We need a wall that keeps spray and dust out of the electronics bay of a crop drone, along the side where a battery hangs.

Measure from the body's centre, X forward and Y outward. The bay lies between two 2 mm plates whose inner faces are 48 mm apart. Both plates have slots of 14.3 x 1.8 mm, long side along X, centred at X ±62, Y 116. Their edge runs along Y 119 to X ±90, then slants to (±100, 129) and continues outward. The battery's inner face is at Y 122. At each end the wall must close on an arm socket, whose end face stands square to the diagonal, 180.3 mm from the centre and 47 mm wide. Battery guides begin at X ±112, Y 160.

The wall carries no load beyond handling. It gets wet and is hosed down. 400 a year.

Nothing loads this wall, so it only has to fill its gap, hold itself in place and resist the wet. I cut it by laser from 1.5 mm 5052-H32, which bends without cracking, and anodise it.

The straight middle runs at Y 116, in line with the slots and about 5 mm clear of the battery. At X ±93 the sheet bends by 56 degrees, with a 1.5 mm inside radius, and runs out to (±111, 143). There it stops under 1 mm short of the socket's end face, within its width and well before the battery guide.

The bare sheet wouldn't keep the wet out: it leaves a slit of 0.5 to 0.8 mm, 48 mm high, at each socket, and only touches the plates. So once the second plate is on, I have a 3 mm bead of neutral-cure silicone, which doesn't attack aluminium, laid from the battery's side over both slits and along both plates. The plates reach only 2.25 mm past the straight middle, so there the bead is wiped flush with their edges, 3 mm clear of the battery. Near (±100, 129) they reach less than 1 mm past the slanted ends, too little for a bead to hold on, so there it is lapped onto the plates' edges. The play round the tabs is filled from the plates' outer faces, where water would run in. Whoever takes a plate off later must cut the bead and lay a new one.

The wall is 48 mm high, the full gap between the plates. Two tabs at the top and two at the bottom, 14 mm wide, stand 2 mm proud and fill the plates' thickness. Once the second plate is on, the wall is trapped, so it needs no screws.

The model, in CadQuery:

```python
"""Bay wall."""

import math
import cadquery as cq

PLATE_T = 2
FRAME_GAP = 48
WALL_T = 1.5
WALL_BEND = 1.5
TAB = 14
BAY_WALL = ((111, 143), (93, 116))  # centre line, one half; it ends just short of a stem's socket, and silicone closes the slit
BAY_TAB_X = 62

(end_x, end_y), (bend_x, bend_y) = BAY_WALL
angle = math.atan2(end_y - bend_y, end_x - bend_x)
bend_r = WALL_BEND + WALL_T / 2
centre_x = bend_x - bend_r * math.tan(angle / 2)
centre_y = bend_y + bend_r


def on_bend(radius, turn):
    """The point of the bend at a radius, after a turn from the flat of the wall."""
    return (centre_x + radius * math.sin(turn), centre_y - radius * math.cos(turn))


def at_end(out):
    """The point of the wall's end at a distance out from the centre line."""
    return (end_x + out * math.sin(angle), end_y - out * math.cos(angle))


inner_r = WALL_BEND
outer_r = WALL_BEND + WALL_T

wall = (
    cq.Workplane("XY")
    .workplane(offset=-FRAME_GAP / 2)
    .moveTo(0, bend_y - WALL_T / 2)
    .lineTo(*on_bend(outer_r, 0))
    .threePointArc(on_bend(outer_r, angle / 2), on_bend(outer_r, angle))
    .lineTo(*at_end(WALL_T / 2))
    .lineTo(*at_end(-WALL_T / 2))
    .lineTo(*on_bend(inner_r, angle))
    .threePointArc(on_bend(inner_r, angle / 2), on_bend(inner_r, 0))
    .lineTo(0, bend_y + WALL_T / 2)
    .close()
    .extrude(FRAME_GAP)
    .mirror("YZ", union=True)
)

tabs = (
    cq.Workplane("XY")
    .pushPoints([(x, BAY_WALL[-1][1]) for x in (BAY_TAB_X, -BAY_TAB_X)])
    .box(TAB, WALL_T, FRAME_GAP + 2 * PLATE_T)
)

result = wall.union(tabs)
```
